On the front of a gauge's frame, a cover must keep a turning ring from coming off and screen the sensor behind it from the display's circuits. Taking the frame's front face and centre as datum, the ring's bore is 41.4 mm and its face lies 0.15 mm below, posts on the ring sweep round at 22.7 mm radius, and a battery box sweeps 1.8 mm above; M1.6 countersunk screws with 3 mm heads enter the frame at 17 mm radius, at 0, 140 and 220 degrees from the top. On the horizontal centre line, a cable grommet with a neck 3.2 mm wide and 5.6 mm high sits 2.1 mm to the right, and an M2 set screw, adjustable and surrounded by a 0.4 N coil that needs a seat, sits 2.2 mm to the left. Yearly need: 50,000.

Retaining, screening and holding a thread in under 1.8 mm of height points to sheet metal. Stainless 304, 1.2 mm thick, does all three without plating, and a progressive die makes the holes, countersinks, thread and outline.

The disc is 43.6 mm across. It laps the ring's bore by 1.1 mm all round and stays 0.9 mm inside the sweeping posts. Its thickness leaves 0.6 mm under the battery box, provided that nothing stands proud there, so the countersinks are 3.6 mm wide and take the 3 mm heads completely.

The M2 hole gives the set screw three turns of thread, and the plain face round it seats the coil. Between that hole and the grommet's opening 1.7 mm of metal remains. The opening has rounded corners, which spare the punch. With the countersinks in front, the uneven screw angles let the disc go on in one position only.

CAD program (FreeCAD, mm):

```python
"""Front disc."""

import math

import FreeCAD as App
import Part
from FreeCAD import Vector

COIL = (-2.2, 0)
LIMIT_D = 2
DISC_R = 21.8
DISC_T = 1.2
DISC_SCREW_R = 17
DISC_ANGLES = (0, 140, 220)
SINK_D, SINK_HOLE = 3.6, 2  # takes the whole head of an ISO 7046 M1.6, since the cell box sweeps over it
GROMMET, GROMMET_HOLE = (2.1, 0), (3.2, 5.6)  # close to the axis; the lead's plug, a JST SHR-04V-S, passes the hole


def polar(r, angle):
    return -r * math.sin(math.radians(angle)), r * math.cos(math.radians(angle))


DISC_SCREWS = [polar(DISC_SCREW_R, a) for a in DISC_ANGLES]

grommet_hole = Part.makeBox(
    GROMMET_HOLE[0],
    GROMMET_HOLE[1],
    DISC_T,
    Vector(GROMMET[0] - GROMMET_HOLE[0] / 2, GROMMET[1] - GROMMET_HOLE[1] / 2, 0),
)
upright = [e for e in grommet_hole.Edges if e.BoundBox.ZLength > DISC_T / 2]
grommet_hole = grommet_hole.makeFillet(0.6, upright)

disc = Part.makeCylinder(DISC_R, DISC_T)
disc = disc.cut(grommet_hole)
disc = disc.cut(Part.makeCylinder(LIMIT_D / 2, DISC_T, Vector(*COIL, 0)))
for x, y in DISC_SCREWS:
    disc = disc.cut(Part.makeCylinder(SINK_HOLE / 2, DISC_T, Vector(x, y, 0)))
    # 90 degree countersink
    disc = disc.cut(Part.makeCone(0, SINK_D / 2, SINK_D / 2, Vector(x, y, DISC_T - SINK_D / 2)))

result = disc
Part.show(result)
```
